A wire harp that carries a lampshade of about 0.25 kg must spring in and out of this holder by hand. The holder is clamped by a 10.08 mm pipe between a flat cap below and a lamp socket above, whose foot is 14 mm across and which widens to 36 mm from 9 mm above that foot. Heights are from the holder's underside. The harp's two legs are 5 mm wire, 56 mm apart between centres, and push outward; each ends at height 14 in a round foot 10.5 mm across and 2.5 high. A loose sleeve on each leg, 9.3 mm in bore and 12 long, must drop over leg and holder together to lock them, and come to rest at height 35, centred 30 mm from the axis. The bulb makes it warm. Yearly number: 2,000.

A bent strip does all of this in one piece. It is S355 steel, 2.28 mm thick and 20 wide, laser-cut flat and bent up twice at an inside radius of 3 mm. A 10.3 mm hole takes the pipe.

Each upright has a slot 3.5 mm wide, narrower than the wire. The leg therefore rests on both edges and can't rock, as it would on a flat face. The slot widens at its foot to a notch 10.2 wide and 2.8 high, which traps the leg's round foot so that the harp can't be lifted out.

At height 35 the upright narrows to a tab 8.1 mm wide and 8 high. Tab and leg together just pass inside the sleeve's 9.3 mm bore, and the shoulders beside the tab stop the sleeve. The uprights are nearly 60 mm apart inside, well clear of the socket.

CAD program (FreeCAD, mm):

```python
"""Saddle."""

import FreeCAD as App
import Part
from FreeCAD import Vector
from math import sqrt

PIPE_CLEAR = 10.3
SADDLE_T, SADDLE_W, SADDLE_BEND, SADDLE_H, TAB_W, TAB_H = 2.28, 20, 3, 35, 8.1, 8
SLOT_W, SLOT_LOW, NOTCH_W, NOTCH_H = 3.5, 14, 10.2, 2.8  # each leg springs onto both edges of a slot, and its foot into a notch
FRAME_D = 5
HARP_LEG = 28
EAR_X = HARP_LEG + sqrt(FRAME_D**2 - SLOT_W**2) / 2

top = SADDLE_H + TAB_H
outer_x = EAR_X + SADDLE_T
outer_bend = SADDLE_BEND + SADDLE_T


def bent_block(half_x, bottom, bend):
    """Block up to the top, with its two bottom edges along Y rounded."""
    block = Part.makeBox(2 * half_x, SADDLE_W, top - bottom, Vector(-half_x, -SADDLE_W / 2, bottom))
    edges = [
        e for e in block.Edges
        if abs(e.CenterOfMass.z - bottom) < 1e-6 and abs(e.CenterOfMass.y) < 1e-6
    ]
    return block.makeFillet(bend, edges)


def leg_cutter(width, height, y, z):
    """Box through both legs, centred on y and standing on z."""
    return Part.makeBox(2 * outer_x, width, height, Vector(-outer_x, y - width / 2, z))


saddle = bent_block(outer_x, 0, outer_bend).cut(bent_block(EAR_X, SADDLE_T, SADDLE_BEND))

pipe_hole = Part.makeCylinder(PIPE_CLEAR / 2, SADDLE_T)
slot = leg_cutter(SLOT_W, top, 0, SLOT_LOW)
notch = leg_cutter(NOTCH_W, NOTCH_H, 0, SLOT_LOW)
tab_sides = [leg_cutter(SADDLE_W - TAB_W, TAB_H, y, SADDLE_H) for y in (-SADDLE_W / 2, SADDLE_W / 2)]

result = saddle
for cutter in [pipe_hole, slot, notch] + tab_sides:
    result = result.cut(cutter)
result = result.removeSplitter()
Part.show(result)
```
